Needed: the part that keeps two angular contact bearings in the elbow of a robot arm by clamping their outer rings.

- The bearings are 37 mm outside and lie with a spacer in a bore that has a shoulder at its other end. The outer ring's end face can be pressed between 32 and 36.5 mm diameter. The seal inside that must stay free.
- The bore opens into a recess 56.5 mm in diameter and 4 mm deep. Nominally the last ring ends level with the recess floor, but ring widths vary, and it may lie up to 0.3 mm below.
- The recess floor has four M3 threads on a 47 mm circle.
- A 24.5 mm collar turns through the middle.
- Another link swings past 2 mm from the arm's face, so nothing may stand proud.
- 300 a year, indoors.

If this ring touched the recess floor first, a narrow pair of bearings would stay loose. So only a nose bears: 0.6 mm high and 36.8 mm in diameter, it follows the outer ring into the bore if the ring lies low. With the ring 0.3 mm down, 0.3 mm of air still remains under the flange.

The flange is 56 mm across and 3.4 mm thick, which brings the whole part to 4 mm and level with the arm's face. Countersunk holes keep the four M3 heads flush too. The 33 mm bore stays off the seal and clears the turning collar by more than 4 mm.

Because the flange hangs free outside the nose, hard tightening would bend it. The screws are drawn crosswise to only 0.5 N m.

Everything but the four holes is round about one axis, so it is turned from 6061-T6 and drilled.

The model, in FreeCAD:

```python
"""Elbow retainer."""

import math
import FreeCAD as App
import Part
from FreeCAD import Vector

CLEAR = {2.5: 2.9, 3: 3.4, 4: 4.5, 5: 5.5, 6: 6.6}
FLUSH_HEAD = {3: 6.72, 6: 13.44}
ELBOW_BEARING = (20, 37, 9, 0)  # 7904, a pair back to back
LIP_WIDTH = 2
RETAINER_T = 4
RETAINER_RIM, RETAINER_SCREWS = 9.5, 5  # outside the bore's radius
RETAINER_NOSE, RETAINER_PLAY = 0.6, 0.2  # its nose follows the outer ring into the bore


def polar(radius, angle):
    return radius * math.cos(math.radians(angle)), radius * math.sin(math.radians(angle))


def ring(diameter, count, start=0):
    return [polar(diameter / 2, start + 360 * k / count) for k in range(count)]


def retainer_screws(bearing, x=0):
    return [(x + u, v) for u, v in ring(bearing[1] + 2 * RETAINER_SCREWS, 4, 45)]


def drilled(d, depth):
    return Part.makeCylinder(d / 2, depth, Vector(0, 0, -depth))


def countersunk(depth, m=3):
    head = FLUSH_HEAD[m] / 2
    cone = Part.makeCone(0.5, head, head - 0.5, Vector(0, 0, 0.5 - head))
    return drilled(CLEAR[m], depth).fuse(cone)


bearing = ELBOW_BEARING

part = Part.makeCylinder(
    bearing[1] / 2 + RETAINER_RIM, RETAINER_T - RETAINER_NOSE, Vector(0, 0, RETAINER_NOSE)
)
part = part.makeChamfer(0.3, [e for e in part.Edges if isinstance(e.Curve, Part.Circle)])
part = part.fuse(Part.makeCylinder((bearing[1] - RETAINER_PLAY) / 2, RETAINER_NOSE)).removeSplitter()
part = part.cut(Part.makeCylinder(bearing[1] / 2 - LIP_WIDTH, RETAINER_T + 2, Vector(0, 0, -1)))
for x, y in retainer_screws(bearing):
    part = part.cut(countersunk(RETAINER_T).translated(Vector(x, y, RETAINER_T)))

result = part.removeSplitter()
Part.show(result)
```
